- Closes the opening through which a motor is fitted into the rear of a robot's beam. It keeps fingers and splashes out and comes off for service.
- Datum: centre of the opening, which is 60 × 60 mm in a flat face.
- The face has four M3 threads, 5.5 mm deep, at ±16 across and ±40 up.
- Room: the face ends 36.5 mm to one side of the centre, and 50 mm above and below it.
- Nothing bears on the piece in use, but a hand may push on it when the robot is lifted, say with 50 N.
- Indoors, wiped with a damp cloth.
- 300 a year.

A flat plate does this, so I cut it by laser from 1.5 mm 5052 sheet and bend nothing. At 66 × 90 mm it overlaps the opening by 3 mm at the sides and leaves 5 mm beyond the screws' centres above and below. It stops 3.5 mm short of the face's end. Corners are rounded to 3 mm for the hands that take it off.

For the push I take the plate as a strip over the 80 mm between upper and lower screws: 50 × 80/4 = 1000 N mm on 66 × 1.5²/6 = 24.8 mm³, about 40 MPa. That is far below what this alloy yields at, so folded edges would add work and no use. The four holes are 3.4 mm, plain clearance for M3, since the hatch locates nothing. There is no gasket: it sheds splashes but isn't watertight.

CAD program (FreeCAD, mm):

```python
"""Motor hatch. Closes the window behind the X motor."""

import FreeCAD as App
import Part
from FreeCAD import Vector

UP = Vector(0, 0, 1)
SIDES = (1, -1)
CLEARANCE = {3: 3.4, 4: 4.5, 5: 5.5, 6: 6.6}
BEAM_PORT_V = 40
HATCH_W = 66
HATCH_H = 90
HATCH_SCREWS = 16
SHEET_T = 1.5


def grid(long, wide, z=0, x=0, y=0):
    """The four corners of a rectangle about (x, y)."""
    return [Vector(x + i * long / 2, y + j * wide / 2, z) for i in SIDES for j in SIDES]


def drilled(shape, points, way, d, deep):
    return shape.cut([Part.makeCylinder(d / 2, deep, p, way) for p in points])


def slab(xs, ys, zs, radius):
    """A block between three pairs of coordinates, with its upright corners rounded."""
    height = abs(zs[1] - zs[0])
    block = Part.makeBox(abs(xs[1] - xs[0]), abs(ys[1] - ys[0]), height,
                         Vector(min(xs), min(ys), min(zs)))
    upright = [e for e in block.Edges if e.BoundBox.ZLength > height / 2]
    return block.makeFillet(radius, upright)


HATCH_HOLES = grid(2 * HATCH_SCREWS, 2 * BEAM_PORT_V)

hatch = slab((-HATCH_W / 2, HATCH_W / 2), (-HATCH_H / 2, HATCH_H / 2), (0, SHEET_T), 3)
hatch = drilled(hatch, HATCH_HOLES, UP, CLEARANCE[3], SHEET_T)

result = hatch
Part.show(result)
```
